Outer wall of a robot's track frame, parallel to a steel inner wall with a 46 mm gap. Places are (mm behind the robot's middle, mm above ground).

- Arm pins, 20 diameter: -665, -338, -53, 232 and 485, all at 220. Each has a 16 mm stop pin 20.4 behind and 45 above it.
- Roller axles, 20: (-648, 142), (-344, 424), (287, 424).
- Mounting necks, 30: (-505, 325), (-330, 305), (-135, 325), (180, 305), (460, 315).
- Guard posts, 12: (-570, 280), (-275, 280), (-88, 322), (284, 291), (511, 334).
- Idler axle, 25: slides from -788 to -750 at height 330. Its M16 tension nut and bolt head, 24 across flats, sit either side of a cross plate at -645 to -635 and need a spanner from outside.

Track horns pass 20 mm from the roller centres. An arm pin carries up to 4 kN, shared by both walls. Yearly need: 240.

Twenty-odd openings in one flat piece ask for laser cutting. S235, 6 mm thick, welds well and is lightly loaded: half of 4 kN on a 20 mm pin is 2,000 / (20 × 6) = 17 MPa.

The main band runs from 262 to 370 high. Metal is added only where a pin lies outside it. Lobes drop round the rear four arm pins and leave 13 mm below each finished hole. Others rise round the upper rollers to about 438, so the horns at 444 clear them. That leaves only 4.5 mm above those finished holes, which is acceptable because the track presses the rollers down.

The eight pin and axle holes are cut by the laser at 19 mm, then bored and reamed to 20 through both walls after welding, so that they line up. Cut at the full 20, they would leave the reamer nothing to true up; 19 leaves 0.5 mm all round. The inner wall's designer is asked to draw the same eight holes at 19 mm too. Necks, stop pins and posts are welded in and get 0.3 mm of clearance. The idler has a slot 25.5 wide with 38 mm of travel. Two windows, 25 × 64, let a spanner reach the nut and the bolt's head.

The model, in build123d:

```python
"""Frame outer plate."""

import math
from build123d import *

SIDES = (1, -1)
TRACK_T = 16
TREAD_H = 14
WHEEL_R = 70
WHEEL_Z = TRACK_T + TREAD_H + WHEEL_R
WHEEL_Y = (-515, -188, 97, 382, 635)
IDLER = (-760, 330)
ROLLERS = ((-648, 142), (-344, 424), (287, 424))
FRAME_T = 6
FRAME_TOP = 370
FRAME_END = 595
FRAME_LOW = 262
ARM_REACH = 150
ARM_DROP = 120
ARM_DROOP = 3
ARM_TAIL, REBOUND_D, REBOUND_AT = (10, 58), 16, 46  # half width and height of the tail that meets the rebound pin
PIVOTS = [(y - ARM_REACH, WHEEL_Z + ARM_DROP) for y in WHEEL_Y]
PIN_D = 20
AXLE_D = 25
ROLLER_AXLE_D = 20
REAM_STOCK = 1  # on the diameter of pin and axle holes, which are bored and reamed to size in the welded frame
SPACERS = ((-505, 325), (-330, 305), (-135, 325), (180, 305), (460, 315))
SPACER_NECK = 30
TENSION_Y = -645
TENSION_T = 10
TAKE_UP = 28
SLACKEN = 10
SPANNER_WINDOW = (25, 64)
BLOCK_FRONT = 25
SKIRT_POSTS = ((-570, 280), (-275, 280), (-88, 322), (284, 291), (511, 334))


def outline(plane, points):
    """A sketch through corner points; a third value rounds that corner."""
    corners = [Vector(p[0], p[1]) for p in points]
    if sum(a.cross(b).Z for a, b in zip(corners, corners[1:] + corners[:1])) < 0:
        points, corners = points[::-1], corners[::-1]
    turns = []
    for k, (point, corner) in enumerate(zip(points, corners)):
        back, on = (corners[k - 1] - corner).normalized(), (corners[(k + 1) % len(corners)] - corner).normalized()
        radius, half = point[2] if len(point) > 2 else 0, math.radians(back.get_angle(on)) / 2
        leg = radius / math.tan(half)
        turns.append((corner + back * leg, radius and corner + (back + on).normalized() * (radius / math.sin(half) - radius), corner + on * leg))
    with BuildSketch(plane) as sketch:
        with BuildLine():
            for k, (start, middle, end) in enumerate(turns):
                if (start - turns[k - 1][2]).length > 1e-6:
                    Line(turns[k - 1][2], start)
                if isinstance(middle, Vector):
                    ThreePointArc(start, middle, end)
        make_face()
    return sketch.sketch


def drill(plane, points, diameter, depth):
    """Holes into the active part, from plane against its normal."""
    with Locations(*[plane.location * Pos(*p) for p in points]):
        Cylinder(diameter / 2, depth, align=(Align.CENTER, Align.CENTER, Align.MAX), mode=Mode.SUBTRACT)


def side(x):
    """Looking at a face toward +x: the sketch's axes are y and z."""
    return Plane.YZ.offset(x)


REBOUND = Vector(ARM_TAIL[0] + REBOUND_D / 2, REBOUND_AT).rotate(Axis.Z, -ARM_DROOP)
REBOUND_PINS = [(y + REBOUND.X, z + REBOUND.Y) for y, z in PIVOTS]


def frame_outline():
    lobes = [(y + dy, z, r) for y, high in ROLLERS[:0:-1] for dy, z, r in ((55, FRAME_TOP, 15), (0, high + 27, 16), (-55, FRAME_TOP, 15))]
    scallops = [(y + dy, z, r) for y, low in PIVOTS[1:] for dy, z, r in ((-75, FRAME_LOW, 25), (0, low - 34, 26), (75, FRAME_LOW, 25))]
    y, z = ROLLERS[0]
    tip, (pivot_y, pivot_z) = IDLER[0] - TAKE_UP - BLOCK_FRONT, PIVOTS[0]
    nose = [(tip, FRAME_TOP, 25), (tip, IDLER[1] - 27, 25), (IDLER[0] + 15, IDLER[1] - 40, 25), (pivot_y - 27, pivot_z - 6, 25), (pivot_y, pivot_z - 30, 25),
            (y - 17, z - 17, 16), (y + 25, z - 17, 14), (y + 35, z + 70, 25), (y + 85, FRAME_LOW, 25)]
    return [(FRAME_END, FRAME_TOP, 8), *lobes, *nose, *scallops, (FRAME_END, FRAME_LOW, 8)]


posts = SKIRT_POSTS

with BuildPart() as plate:
    extrude(outline(side(-FRAME_T / 2), frame_outline()), FRAME_T)
    face = side(FRAME_T / 2)
    drill(face, PIVOTS, PIN_D - REAM_STOCK, FRAME_T)
    drill(face, ROLLERS, ROLLER_AXLE_D - REAM_STOCK, FRAME_T)
    drill(face, SPACERS, SPACER_NECK + 0.3, FRAME_T)
    drill(face, REBOUND_PINS, REBOUND_D + 0.3, FRAME_T)
    if posts:
        drill(face, posts, 12.3, FRAME_T)
    with BuildSketch(face):
        with Locations((IDLER[0] + (SLACKEN - TAKE_UP) / 2, IDLER[1])):
            SlotCenterToCenter(TAKE_UP + SLACKEN, AXLE_D + 0.5)
        if posts:
            with Locations(*[(TENSION_Y + (TENSION_T + s * (TENSION_T + SPANNER_WINDOW[0] + 4)) / 2, IDLER[1]) for s in SIDES]):
                RectangleRounded(*SPANNER_WINDOW, 6)
    extrude(amount=-FRAME_T, mode=Mode.SUBTRACT)

result = plate.part
```
